We need a spacer between a damper column and the sheet-metal bridge it hangs from.

The bridge's underside is z = 0. The plate is 3 mm thick and 36 mm wide, with a 13.6 mm hole on the axis and four slots, each 27 x 5 mm, running lengthwise and centred at (±20, ±10). The column's flat shoulder, 29 mm across, comes up to z = -6.5. A nut's 13 mm sleeve comes down from above to z = -5 and clamps everything together.

A slanting mooring line tries to tip the column with up to 1.1 N m, and the slots lie right over the shoulder's edge. The spacer must not turn, nor stand out beyond the plate's long sides. Leave at least 10 mm of each slot's outer end open for straps. It gets splashed all day. Quantity: five a year.

The shoulder alone would bear partly on open slots, just where its edge presses hardest. The collar therefore widens from 34 mm at the column to 45 mm under the plate. The nut pulls on the axis, so the lever is half the width: lengthwise, the edge force from 1.1 N m falls from 1,100 / 14.5 = 76 N to 1,100 / 22.5 = 49 N.

It is sintered in black PA12, which doesn't corrode and gives cone, flats and pegs in one piece without tooling. The height is 6.5 mm, with a 2 mm upright rim so that the cone doesn't end in a thin edge. Two flats trim it to the plate's 36 mm.

Two 4.4 mm pegs sit in the inner ends of opposite slots and stop it turning. They are 2.5 mm high, so they stay below the plate's top. The slots keep about 12 mm open at their outer ends. The 13.6 mm bore leaves the sleeve 0.3 mm a side.

The model, in FreeCAD:

```python
"""Collar. Spreads the column's load under the bridge's top; two pegs in the slots clock it. Here the bridge's underside is at z = 85, not 0."""

import FreeCAD as App
import Part
from FreeCAD import Vector

LEAD_IN = 0.5
BRIDGE_T = 3
TOP_Z = 88
TOP_WIDTH = 36
UNDER_TOP_Z = TOP_Z - BRIDGE_T
TOP_SLOT_X, TOP_SLOT_Y, TOP_SLOT_LENGTH, TOP_SLOT_WIDTH = 20, 10, 27, 5
COLUMN_HEAD_Z = 78.5
COLLAR_D, COLLAR_RIM, COLLAR_FOOT_D = 45, 2, 34
PRINT_PLAY, PEG_HEIGHT = 0.6, 2.5
NUT_SLEEVE_D = 13
SLEEVE_HOLE = NUT_SLEEVE_D + PRINT_PLAY

peg_x = TOP_SLOT_X - (TOP_SLOT_LENGTH - TOP_SLOT_WIDTH) / 2
profile = [
    (SLEEVE_HOLE / 2, COLUMN_HEAD_Z),
    (COLLAR_FOOT_D / 2, COLUMN_HEAD_Z),
    (COLLAR_D / 2, UNDER_TOP_Z - COLLAR_RIM),
    (COLLAR_D / 2, UNDER_TOP_Z),
    (SLEEVE_HOLE / 2 + LEAD_IN, UNDER_TOP_Z),
    (SLEEVE_HOLE / 2, UNDER_TOP_Z - LEAD_IN),
]
points = [Vector(0, r, z) for r, z in profile]
face = Part.Face(Part.makePolygon(points + points[:1]))
collar = face.revolve(Vector(0, 0, 0), Vector(0, 0, 1), 360)

collar = collar.common(Part.makeBox(2 * COLLAR_D, TOP_WIDTH, TOP_Z, Vector(-COLLAR_D, -TOP_WIDTH / 2, 0)))

pegs = [
    Part.makeCylinder((TOP_SLOT_WIDTH - PRINT_PLAY) / 2, PEG_HEIGHT, Vector(x, y, UNDER_TOP_Z))
    for x, y in ((peg_x, TOP_SLOT_Y), (-peg_x, -TOP_SLOT_Y))
]
collar = collar.multiFuse(pegs).removeSplitter()

peg_rims = [e for e in collar.Edges if abs(e.CenterOfMass.z - (UNDER_TOP_Z + PEG_HEIGHT)) < 0.01]
collar = collar.makeChamfer(LEAD_IN, peg_rims)

result = collar
Part.show(result)
```
